The drive wheels of a toy robot need a cover that hides the slip clutch and its screw, and bears a mark that shows the wheel turning. Heights run outward from the tyre's inner face. The tyre's outer face lies at 8 mm and is 54 mm in diameter; the wheel is open inside it, with a bore of 45.6. In that bore are four ledges of 22.1 mm radius, 8.3 to 13.3 mm either side of a centre line, with undersides at about 2.3, and on that line one rib, 1.8 wide and 1.3 deep, that ends at 7.5. The wheel's floor lies at 0.4, and six evenly spaced spokes on it, one of them in line with the rib, reach 3. The clutch turns beneath, up to 8.9 within a radius of 17.0 and up to 7.7 within 18.8, and its screw head, 4.2 across, reaches 10.7. The cap may stand 10 mm off the tyre. It is pushed on by hand, may not come off in play, and must come off with a tool for repair. 400,000 a year.

Hand fitting and rare removal call for a snap joint, so I mould cap and hooks together in ABS.

The cap is a dome 52.2 mm across and 5.1 mm high, with a 1.5 mm wall, which clears the screw head by 0.9 mm. Its edge rests on the tyre, and a 45.4 mm spigot centres it in the wheel. A notch in the spigot fits over the rib, so the hooks always meet their ledges.

The four hooks are 1.1 mm thick, and the spigot is cut away beside them so that they can bend. Each overlaps its ledge by 0.5 mm. Over about 6 mm of free length that strains it by 1.5 × 1.1 × 0.5/6² = 2.3 %, which ABS stands for a few openings. Slides in the mould form the barbs.

The slope of the barbs' catching faces decides whether the cap comes off for repair. At only 0.15 in 0.6 mm, or 14°, such a face locks at any friction above 0.25, and ABS on ABS has more, so a blade under the edge would sooner break the hooks than free them. So these faces slope 45°, from 22.6 mm radius at a height of 1.7 to 22 mm at 2.3. That locks only at a friction above 1, and the blade frees the hooks. With friction of 0.3 the four still hold about 70 N of straight pull.

A lens-shaped recess, 1.1 mm deep, and a small dimple opposite show the wheel turning. Behind the recess the wall steps inward, so that 1 mm remains in its floor.

The model, in FreeCAD:

```python
"""Wheel cap."""

import math
import FreeCAD as App
import Part
from FreeCAD import Vector

DRAFT = 0.7  # degrees
SLOPE = math.tan(math.radians(DRAFT))
TYRE_W = 8
RIM_D = 48.6
RIM_BORE = RIM_D - 3
CAP_D, CAP_H, CAP_WALL = 52.2, 5.1, 1.5
HOOK_Y, HOOK_R, HOOK_T, HOOK_BARB, HOOK_Z = (8.6, 13), 22, 1.1, 0.6, 2  # four hooks: 40 N pushes the cap on, and their barbs catch at 45 degrees, so that a blade prises it off
LENS = (17.4, 20.4, 25)
DIMPLE = (20.9, 5.8, 1.9)
LENS_BACKING = (LENS[0] - CAP_WALL, 0.6)  # the cap's wall steps in behind the lens, one wall ahead of its chord: x and depth of the step
SIDES = (-1, 1)  # of the cap's x axis
ORIGIN, Z_AXIS = Vector(0, 0, 0), Vector(0, 0, 1)
SEAM = 150  # degrees: the seams of the round faces end at a hook


def block(xs, ys, zs):
    return Part.makeBox(*(abs(b - a) for a, b in (xs, ys, zs)), Vector(min(xs), min(ys), min(zs)))


def rib(xs, ys, zs, slope=SLOPE):
    """A block that has its sizes at the first value along z and grows by the draft toward the second."""
    def end(z, grow):
        (x0, x1), (y0, y1) = [(min(s) - grow, max(s) + grow) for s in (xs, ys)]
        return Part.makePolygon([Vector(x0, y0, z), Vector(x1, y0, z), Vector(x1, y1, z),
                                 Vector(x0, y1, z), Vector(x0, y0, z)])
    return Part.makeLoft([end(zs[0], 0), end(zs[1], slope * abs(zs[1] - zs[0]))], True, True)


def drafted(outline, start, end, grow=0.0, slope=SLOPE):
    """A loft with draft: outline(g, z) is the wire grown by g, and it narrows toward end."""
    return Part.makeLoft([outline(grow, start), outline(grow - slope * abs(end - start), end)], True, True)


def polygon(points):
    return Part.Face(Part.makePolygon(points + points[:1]))


def oblong(length, width, at):
    x, y, z = at
    r, s = width / 2, (length - width) / 2
    return Part.Face(Part.Wire([
        Part.LineSegment(Vector(x - s, y - r, z), Vector(x + s, y - r, z)).toShape(),
        Part.Arc(Vector(x + s, y - r, z), Vector(x + s + r, y, z), Vector(x + s, y + r, z)).toShape(),
        Part.LineSegment(Vector(x + s, y + r, z), Vector(x - s, y + r, z)).toShape(),
        Part.Arc(Vector(x - s, y + r, z), Vector(x - s - r, y, z), Vector(x - s, y - r, z)).toShape(),
    ]))


def segment(a, crown, b):
    """The outline of what lies between an arc and its chord."""
    return Part.Wire([Part.Arc(a, crown, b).toShape(), Part.LineSegment(b, a).toShape()])


def at_hooks(section, grow=0.0):
    """What a ring of that section leaves at the cap's four hooks."""
    hoop = polygon([Vector(r, 0, z) for r, z in section]).revolve(ORIGIN, Z_AXIS, 360)
    return [part for side in SIDES for part in hoop.common(hook_lane(side, grow)).Solids]


def hook_lane(side, grow=0.0):
    return rib((-40, 40), (side * (HOOK_Y[0] - grow), side * (HOOK_Y[1] + grow)), (-2, TYRE_W + 2))


def cap_dome(depth, radius):
    """All that lies more than depth under the cap's dome, out to that radius."""
    rise = CAP_H - 0.9
    ball = ((CAP_D / 2) ** 2 + rise ** 2) / (2 * rise)

    def at(r):
        return Vector(r, 0, TYRE_W + CAP_H - ball + math.sqrt((ball - depth) ** 2 - r * r))
    arc = Part.Arc(at(0), at(radius / 2), at(radius)).toShape()
    sides = Part.makePolygon([at(radius), Vector(radius + SLOPE * at(radius).z, 0, 0), ORIGIN, at(0)])
    dome = Part.Face(Part.Wire([arc] + sides.Edges)).revolve(ORIGIN, Z_AXIS, 360)
    return dome.rotated(ORIGIN, Z_AXIS, SEAM)


(chord, crown, length), (dimple_r, dimple_l, dimple_w) = LENS, DIMPLE


def lens(g, z):
    return segment(Vector(chord - 0.3 * g, -length / 2 - 1.7 * g, z), Vector(crown + 4 * g, 0, z),
                   Vector(chord - 0.3 * g, length / 2 + 1.7 * g, z))


cap = cap_dome(0, CAP_D / 2).common(block((-30, 30), (-30, 30), (TYRE_W, 20)))
rim_z = TYRE_W + 0.9
cap = cap.makeFillet(0.5, [e for e in cap.Edges
                           if abs(e.BoundBox.ZMin - rim_z) < 0.01 and abs(e.BoundBox.ZMax - rim_z) < 0.01])
spigot = Part.makeCylinder(RIM_BORE / 2 - 0.1, 3.3, Vector(0, 0, TYRE_W - 2.8))  # the spigot
cap = cap.fuse(spigot.rotated(ORIGIN, Z_AXIS, SEAM)).removeSplitter()
backing = block((LENS_BACKING[0], 30), (-30, 30), (0, 20)).cut(cap_dome(CAP_WALL + LENS_BACKING[1], CAP_D / 2))
cap = cap.cut(cap_dome(CAP_WALL, RIM_BORE / 2 - 1.4).cut(backing))
cap = cap.cut(drafted(lens, TYRE_W + 4, TYRE_W, 1.9, 0.5).cut(cap_dome(1.1, CAP_D / 2)))
dimple = oblong(dimple_l, dimple_w, (-dimple_r, 0, TYRE_W)).extrude(Vector(0, 0, 20 - TYRE_W))
cap = cap.cut(dimple.cut(cap_dome(0.7, CAP_D / 2)))
cap = cap.cut(block((RIM_BORE / 2 - 2, RIM_BORE / 2), (-1.1, 1.1), (0, TYRE_W - 0.3)))
for side in SIDES:
    cap = cap.cut(hook_lane(side, 1.2).common(block((-30, 30), (-30, 30), (0, TYRE_W))))
cap = cap.multiFuse(at_hooks([(HOOK_R - HOOK_T + 0.1, 0.7), (HOOK_R, 0.7), (HOOK_R + HOOK_BARB, HOOK_Z - 0.3),
                              (HOOK_R, HOOK_Z + 0.3), (HOOK_R, TYRE_W + 1), (HOOK_R - HOOK_T - 0.05, TYRE_W + 1)]))

result = cap.removeSplitter()
Part.show(result)
```
